Behind the test-tube racks of a fraction collector, a wall must keep spilt solvent out of the machinery and tie the two side walls together. Coordinates are x from the cabinet's left face, y from its base front, z from the bench.

The side walls' facing surfaces are at x 84 and x 353. The rack tray ends at y 352. A removable deck lies from z 150 to 152; its two rear M4 screws come down at x 143.5 and 293.5, y 343, and must be usable from above only. Behind, a shelf for the collector presents a vertical face at y 357, from z 324 to 342, and puts about 30 N on this wall. The collector's arm passes over the wall, with its underside at z 363. The deck adds 40 N at its rear edge. Make 300 a year.

The wall has to close a gap, support a deck edge and meet three other sheets. A bent sheet does all of that in one piece: 2 mm aluminium 5052, laser cut, bent and welded into the chassis.

The web stands from y 355 to 357, so it clears the tray by 3 mm and touches the shelf's face. It ends at z 360, which leaves 3 mm under the arm.

At the bottom a 26 mm flange turns forward, with its top at z 150 directly under the deck. Two clinch nuts in it let the deck screws be driven from above. The bend also stiffens the 269 mm span.

The side flanges turn backward, away from the racks. They are 18 mm deep, of which the bend takes 4 mm and 14 mm lie flat for spot welds. They run only from z 180 to 312, so they end below the shelf's joint and above the bottom bend.

The bends need reliefs, or the sheet would tear at their ends. But the reliefs leave six openings through the web, each 2 by 5 mm: one at each end of the bottom bend, and one above and one below each side flange. Spilt solvent would run through them, so they are filled with TIG weld once the wall stands in the chassis, before it is painted. The weld goes in from behind, against a copper bar held to the front, so that the front stays flat.

The model, in FreeCAD:

```python
"""Bay wall."""

import math
import FreeCAD as App
import Part
from FreeCAD import Vector

LEFT = Vector(-1, 0, 0)
RIGHT = Vector(1, 0, 0)
FRONT = Vector(0, -1, 0)
BACK = Vector(0, 1, 0)
UP = Vector(0, 0, 1)
CLINCH_HOLE = 5.4
WIDTH = 355
SHEET = 2
INNER_RIGHT = WIDTH - SHEET
TOWER_X = 82
BAY_X = TOWER_X + SHEET
BAY_Y = 355
DECK_Z = 152
BAY_MID = (BAY_X + INNER_RIGHT) / 2
BAY_SLOT_Z = (360, 398)
SCREW_FLANGE, WELD_FLANGE, FLANGE_HOLE = 24, 18, 12


def pair(spacing, middle=0):
    return middle - spacing / 2, middle + spacing / 2


DECK_REAR = [Vector(x, BAY_Y - FLANGE_HOLE, DECK_Z) for x in pair(150, BAY_MID)]


def block(x, y, z):
    return Part.makeBox(x[1] - x[0], y[1] - y[0], z[1] - z[0], Vector(x[0], y[0], z[0]))


def drill(shape, places, d, depth=3 * SHEET):
    for point in places:
        shape = shape.cut(Part.makeCylinder(d / 2, depth, point - UP * depth, UP))
    return shape


def flange(sheet, start, end, inward, toward, length, t=SHEET):
    """Bends a square flange off a sheet, at an inside radius of one thickness. start to end is the outside corner."""
    run = end - start
    relief = run * (t / run.Length)
    root = 2.5 * t

    def at(u, v):
        return start + inward * u + toward * v

    def bend(radius, first, last):
        middle = 2 * t - radius * math.sqrt(0.5)
        return Part.Arc(first, at(middle, middle), last).toShape()

    corners = [at(-t, 0), at(root, 0), at(root, t), at(-t, t), at(-t, 0)]
    notch = Part.Face(Part.makePolygon([p - relief for p in corners]))
    sheet = sheet.cut(notch.extrude(run + relief * 2))

    base = Part.makePolygon([at(2 * t, 0), at(root, 0), at(root, t), at(2 * t, t)])
    leg = Part.makePolygon([at(t, 2 * t), at(t, length), at(0, length), at(0, 2 * t)])
    section = Part.Wire(
        base.Edges
        + [bend(t, at(2 * t, t), at(t, 2 * t))]
        + leg.Edges
        + [bend(2 * t, at(0, 2 * t), at(2 * t, 0))]
    )
    return sheet.fuse(Part.Face(section).extrude(run)).removeSplitter()


# The bend reliefs are filled with TIG weld in the chassis, flush at the front, before painting
low, rear = DECK_Z - 2 * SHEET, BAY_Y + SHEET
wall = block((BAY_X, INNER_RIGHT), (BAY_Y, rear), (low, BAY_SLOT_Z[0]))
wall = flange(wall, Vector(BAY_X + 8, rear, low), Vector(INNER_RIGHT - 8, rear, low), UP, FRONT, SCREW_FLANGE + 2)
for x, inward in ((BAY_X, RIGHT), (INNER_RIGHT, LEFT)):
    wall = flange(wall, Vector(x, BAY_Y, 180), Vector(x, BAY_Y, 312), inward, BACK, WELD_FLANGE)
wall = drill(wall, DECK_REAR, CLINCH_HOLE)

result = wall
Part.show(result)
```
